The dust bin of a robot cleaner contains a fan, and the bin pulls out. Each pole of the fan needs a contact on the bin that meets a leaf spring on the robot. That makes two per robot, 200,000 a year.

The contact sits on the upper edge of an upright plastic wall 2.2 mm thick, in a notch 7.6 mm wide. Take the wall's edge as datum. The bin's lid lies 1.5 mm above it. The leaf presses on the wall's outer side, 6 mm below the edge, with about 0.5 N, and meets it head-on as the bin slides home. The fan's lead, 1.4 mm over its insulation, arrives on the inner side and is soldered.

Current is about 0.6 A, and 2 A if the fan stalls. Fine dust is about, and the bin comes out daily. There is no room for a screw.

With no room for a screw, the contact holds itself: a U-shaped clip pushed over the wall. It must spring, conduct and take solder, which points to phosphor bronze, stamped and bent from 0.3 mm strip and nickel-plated.

The strip is 7 mm wide, which leaves 0.3 mm each side in the notch. Its section of 2.1 mm² carries the 2 A stall current at about 1 A/mm².

Parallel legs, 1.96 mm apart from bend to tip, would not fit. The 2.2 mm wall would have to force the stiff bend open by 0.24 mm just under the bridge, which strains it far past yield and splays the legs off the wall. Square tips would also land on the wall's edge. The U is therefore 2.4 mm wide inside at the bend. Its legs lean in to 1.96 mm apart at 11 mm below the bridge, and the last 1 mm of each flares outward by 0.5 mm.

By themselves, such legs open by 0.24 mm near their tips. That bends them to only about 40 MPa, and the grip is light, roughly 0.4 N. Friction would hold the clip against a pull of only about 0.2 N, and a knock could throw it off while the bin is emptied with its lid open. The inner leg therefore also has a barb that bites into the wall: 2 mm wide, lanced 6 mm below the bridge, standing 0.3 mm inward, with its free edge toward the bridge.

The barb opens the clip by 0.33 mm at that height. It so presses on the wall with about 2.5 N, and the strip is bent to about 160 MPa, a third of the yield strength of hard strip. At a friction of 0.25 on both sides of the wall, 2 x 2.5 x 0.25 gives about 1.2 N even before the edge bites. That is over 100 times the weight of the clip and its lead's end, about 1 g. The lead must still be laid with slack. Beside the barb 1.4 mm² of the strip's section is left, which carries the 2 A at 1.4 A/mm².

Both legs are 12 mm long. The outer one offers the leaf a flat face well below the bend. The inner one has a 1.2 mm hole, 9.5 mm down from the bridge, that holds the lead's bared end for soldering. The barb keeps the hole only about 0.4 mm off the plastic wall, which the iron would melt, so the lead is soldered before the clip is pushed on, and the joint is kept flush on the wall's side. The bends have a 0.6 mm inside radius, twice the thickness.

CAD program (CadQuery, mm):

```python
"""Bin contact. Clips over the upper edge of the bin's wall.

z = 0 is the middle of the bridge's thickness, and the wall's edge lies at z = -0.7. The inner leg is at -x.
"""

import cadquery as cq

LEAD_HOLE = 1.2
BIN_WALL = 2.2
CONTACT_T = 0.3


def bent_strip(path, thickness, radius, width):
    """Sheet whose middle follows path (x, z), with that inside radius at each corner."""
    points = [cq.Vector(x, 0, z) for x, z in path]
    middle = cq.Wire.makePolygon(points).fillet(radius + thickness / 2)
    start = cq.Plane(points[0], (0, 1, 0), points[1] - points[0])
    return cq.Workplane(start).rect(width, thickness).sweep(middle)


CLIP_W = 7
CLIP_IN, CLIP_HOLE = BIN_WALL / 2 - 0.12 + CONTACT_T / 2, -9.5  # near their tips the legs stand closer than the wall is thick
CLIP_BEND, CLIP_NIP, CLIP_FLARE = BIN_WALL / 2 + 0.1 + CONTACT_T / 2, -11, 0.5  # the bend clears the wall; below the nip the tips flare
CLIP_PATH = [(-CLIP_IN - CLIP_FLARE, -12), (-CLIP_IN, CLIP_NIP), (-CLIP_BEND, 0), (CLIP_BEND, 0), (CLIP_IN, CLIP_NIP), (CLIP_IN + CLIP_FLARE, -12)]
INNER_LEG = cq.Plane((-CLIP_BEND, 0, 0), (-CLIP_NIP, 0, CLIP_BEND - CLIP_IN), (0, -1, 0))  # x toward the wall, y up the leg
BARB_W, BARB_OUT, BARB_EDGE, BARB_ROOT, BARB_GAP = 2, 0.3, -6, -8, 0.1

clip = bent_strip(CLIP_PATH, CONTACT_T, 2 * CONTACT_T, CLIP_W)
clip = clip.cut(cq.Workplane("YZ", origin=(0, 0, CLIP_HOLE)).circle(LEAD_HOLE / 2).extrude(-5))

# the barb: a tongue lanced on three sides, whose free edge bites when the clip is pulled up
window = (
    cq.Workplane(INNER_LEG)
    .center(0, (BARB_EDGE + BARB_GAP + BARB_ROOT) / 2)
    .rect(1, BARB_EDGE + BARB_GAP - BARB_ROOT)
    .extrude(BARB_W / 2 + BARB_GAP, both=True)
)
half = CONTACT_T / 2
barb = (
    cq.Workplane(INNER_LEG)
    .polyline([(-half, BARB_ROOT), (half, BARB_ROOT), (BARB_OUT + half, BARB_EDGE), (BARB_OUT - half, BARB_EDGE)])
    .close()
    .extrude(BARB_W / 2, both=True)
)

result = clip.cut(window).union(barb)
```
